A robot's wrist joint is a stack: reducer, this part, motor can, all drawn against a ledge in the housing by eight M3 screws on a 74 mm circle, with one 3 mm dowel on the same circle. The stack passes 70 N m. The part centres the can on the reducer, carries the motor shaft's front bearing and keeps the reducer's grease from the motor.

From the reducer's rear face, plus toward the motor: the reducer has a 44 mm bore and an O-ring of 62 mm inner diameter in its face. The can starts at +3 mm, with a 60 mm bore. The bearing, 20 × 32 × 7 mm, lies from −1.9 to +5.1 mm, and a clamp ring with four M3 screws on a 39 mm circle holds it. The shaft is 19 mm at its seal, 27 × 4 mm. The wave generator turns beyond −9.9 mm. Everything outside stays within 80 mm. 300 a year.

Motor and reducer run true only if three diameters share one axis. I turn the part from 6061-T6. The bearing seat and the 60 mm pilot for the can are cut in one set-up, the 44 mm pilot for the reducer in a second.

The rim is 3 mm thick, which the can's position fixes. It is only squeezed: eight M3 screws at about 3.5 kN hold 8 × 3,500 × 0.15 × 0.037 = 155 N m by friction, against 70. Its flat face closes the O-ring.

The bearing seat is bored to 31.99 mm for a light press and is 6.8 mm deep, from the face under the clamp ring at +4.9 mm. An outer ring of full width thus stands 0.2 mm proud, and the clamp ring bears on it. A bearing of normal class may be 0.12 mm narrower: in a seat 6.9 mm deep its ring would lie 0.02 mm below the face, and the clamp ring would miss it. Here even the narrowest ring stands 0.08 mm proud. Four blind M3 threads, 6.5 mm deep, end inside the pilot's thicker metal, so they open no path for grease. Below the bearing a 33 mm hub holds the seal and stops 0.5 mm short of the wave generator.

The model, in FreeCAD:

```python
"""Small end shield. z runs toward the motor, from the axis of the housing's side branch; the reducer's rear face lies at z = -20."""

import math
import FreeCAD as App
import Part
from FreeCAD import Vector

FIT = 0.04
SCREWS = 8
BEARING_GRIP = 0.01
PIN_ANGLE, PIN_PLAY, PILOT_FIT, SEAL_W = 180, 0.05, 0.02, 4  # where the stack's dowel stands, and its play; the play of the end shield's pilot in the reducer; the seal's width
CLAMP_NIP = 0.2  # so far a bearing of full width stands proud of the end shield; one of normal class may be 0.12 narrower
SNAP_LAND = 3
SHIELD_PILOT = 5

bearing = (20, 32, 7)
shaft_seal = (19, 27)
clamp_pcd = 39

# A joint module along z, from its branch's axis: output below, cap above
end = 50
gear = 80
gear_pcd = 74
out_bore = 46
nose = 9
ring = 18
plate = 3
screw = 3
stator = (60, 22)

# The stations of its stack
out = -end + 3
ring0 = out + nose
ring1 = ring0 + ring
shield_top = ring1 + plate + 1.9
front = shield_top + CLAMP_NIP - bearing[2]
hub_to = front - SNAP_LAND - 1 - SEAL_W

Z = Vector(0, 0, 1)
PITCH = {3: 0.5}
CLEAR = {3: 3.4}


def clear(m, points, along, depth):
    return [Part.makeCylinder(CLEAR[m] / 2, depth, p, along) for p in points]


def tapped(m, points, along, depth):
    """Blind, with that depth of thread; threads are plain, at the major diameter."""
    holes = []
    for p in points:
        holes.append(Part.makeCylinder(m / 2, depth, p, along))
        holes.append(Part.makeCylinder((m - PITCH[m]) / 2, depth + 2 * PITCH[m], p, along))
    return holes


def reamed(d, points, along, depth):
    """Reamed through."""
    return [Part.makeCylinder(d / 2, depth, p, along) for p in points]


def polar(r, angle, z=0):
    return Vector(r * math.cos(math.radians(angle)), r * math.sin(math.radians(angle)), z)


def circle_of(pcd, count, z, first=0):
    return [polar(pcd / 2, first + 360 * k / count, z) for k in range(count)]


def sketch(points):
    """A closed outline of (radius, z). A third number chamfers that corner."""
    corners = [Vector(p[0], 0, p[1]) for p in points]
    outline = []
    for i, p in enumerate(points):
        corner = corners[i]
        if len(p) > 2:
            for other in (corners[i - 1], corners[(i + 1) % len(corners)]):
                outline.append(corner + (other - corner).normalize() * p[2])
        else:
            outline.append(corner)
    return Part.Face(Part.makePolygon(outline + [outline[0]]))


def turned(profile):
    """Revolves an outline of (radius, z) about z."""
    return sketch(profile).revolve(Vector(0, 0, 0), Z, 360)


def stack_pin(z, depth, play=PIN_PLAY):
    """One dowel runs from the ledge through motor can and end shield into the reducer."""
    return reamed(screw + play, [polar(gear_pcd / 2, PIN_ANGLE, z)], Z, depth)


def ring_screws(z, depth):
    return clear(screw, circle_of(gear_pcd, SCREWS, z, 180 / SCREWS), Z, depth)


def shield_outline():
    """A pilot centres it in the reducer, and its hub holds the seal that keeps the grease from motor and brake."""
    seat, seal = (bearing[1] - BEARING_GRIP) / 2, shaft_seal[1] / 2
    r, pilot, face, lip = gear / 2 - FIT / 2, stator[0] / 2 - FIT / 2, ring1 + plate, bearing[1] / 2 - 2
    spigot, foot, low = out_bore / 2 - 1 - PILOT_FIT / 2, ring1 - SHIELD_PILOT, hub_to + 0.5
    return [(seal, low, 0.5), (seal + 3, low, 0.5), (seal + 3, foot), (spigot, foot, 0.5), (spigot, ring1), (r, ring1, 0.5), (r, face), (pilot, face), (pilot, shield_top, 0.5),
            (seat, shield_top, 0.5), (seat, front), (lip, front), (lip, front - 0.5), (seal - 1, front - 0.5), (seal - 1, low + SEAL_W), (seal, low + SEAL_W)]


def clamp_bolts(z):
    return circle_of(clamp_pcd, 4, z, 45)


def shield_holes():
    return ring_screws(ring1, plate) + stack_pin(ring1, plate) + tapped(3, clamp_bolts(shield_top), Vector(0, 0, -1), 6.5)


result = turned(shield_outline()).cut(shield_holes())
Part.show(result)
```
